- Purpose: keep stones and weed out of the wheels on the left side of a tracked dredging robot.
- Datum: idler axle and the outer face of the track frame; x rearward, z up.
- The sprocket axle is at x 588. Its shaft ends level with the frame's face.
- Frame: top edge at z 65 from x 73 to 492. Four M6 threads at x 195 and 480, z −15 and 11, each with a loose spacer ring, 16 mm across and 6 mm thick, between the face and the cover.
- Roller screw heads stand 4.4 mm off the face, up to z 55.
- The rubber track loops round the cover's place; its inner edge runs 86 mm from both axles. The upper run can sag.
- Nothing may stand more than 20 mm outside the frame's face.
- The cover comes off for every track change.
- 50 needed each year.

The cover has to fit inside the moving track and still reach past both axles. I cut a long oval, 734 × 146 mm, from 3 mm stainless 304. It sits 5 mm low: about 8 mm remain to the lower run, and the larger gap is above, where the track sags.

On its 6 mm spacers the flat panel clears the roller screws by 1.6 mm. That same gap would let gravel fall in from above, so the top is bent inward by 25° from z 54. At the frame's top edge the gap shrinks to about 1 mm, and the fold stiffens the long edge as well.

Four 6.6 mm holes take the M6 screws, so the cover lifts off without disturbing the frame. The four spacers are loose and come away with it: keep them with the screws. There is also a 3 mm hole near the front end. Laser cutting and one press-brake bend need no special tool.

CAD program (build123d, mm):

```python
"""Left track cover, drawn lying down: x runs rearward from the idler axle, y is the brief's z,
and z points outward from the panel's inner face, which lies 6 mm outside the frame's face."""

from build123d import *

LEFT, RIGHT = SIDES = (-1, 1)
UP = (0, 0, 1)
CLEAR = {3: 3.4, 4: 4.5, 5: 5.5, 6: 6.6, 8: 9, 10: 11, 12: 13.5, 16: 17.5}  # ISO 273 medium
TRACK_PITCH, TRACK_LINKS, SPROCKET_TEETH = 56, 31, 10
WHEELBASE = (TRACK_LINKS - SPROCKET_TEETH) * TRACK_PITCH / 2
COVER_H, COVER_T, COVER_DROP = 146, 3, 5
COVER_FOLD_Z, COVER_FOLD = 54, 25  # above that height its edge is bent inward, by that angle
COVER_HOLES = [(x, z) for x in (195, 480) for z in (-15, 11)]
COVER_HANGER, COVER_HANGER_D = (-66, 2), 3


def holes(points, d):
    with Locations(*points):
        Circle(d / 2, mode=Mode.SUBTRACT)


def cover_part(keep):
    """The flat of a track cover, below or above its fold."""
    with BuildSketch() as sketch:
        with Locations((WHEELBASE / 2, -COVER_DROP)):
            SlotCenterToCenter(WHEELBASE, COVER_H)
        holes(COVER_HOLES, CLEAR[6])
        holes([COVER_HANGER], COVER_HANGER_D)
        split(bisect_by=Plane((0, COVER_FOLD_Z, 0), z_dir=(0, 1, 0)), keep=keep)
    return sketch.sketch


side = LEFT

panel, edge = cover_part(Keep.BOTTOM), cover_part(Keep.TOP)
fold = Axis((0, COVER_FOLD_Z, COVER_T / 2 + side * 1.5 * COVER_T), (side, 0, 0))
with BuildPart() as cover:
    extrude(panel, amount=COVER_T, dir=UP)
    revolve(cover.faces().sort_by(Axis.Y)[-1], fold, COVER_FOLD)
    add(extrude(edge, amount=COVER_T, dir=UP, mode=Mode.PRIVATE).rotate(fold, COVER_FOLD))

result = cover.part
```
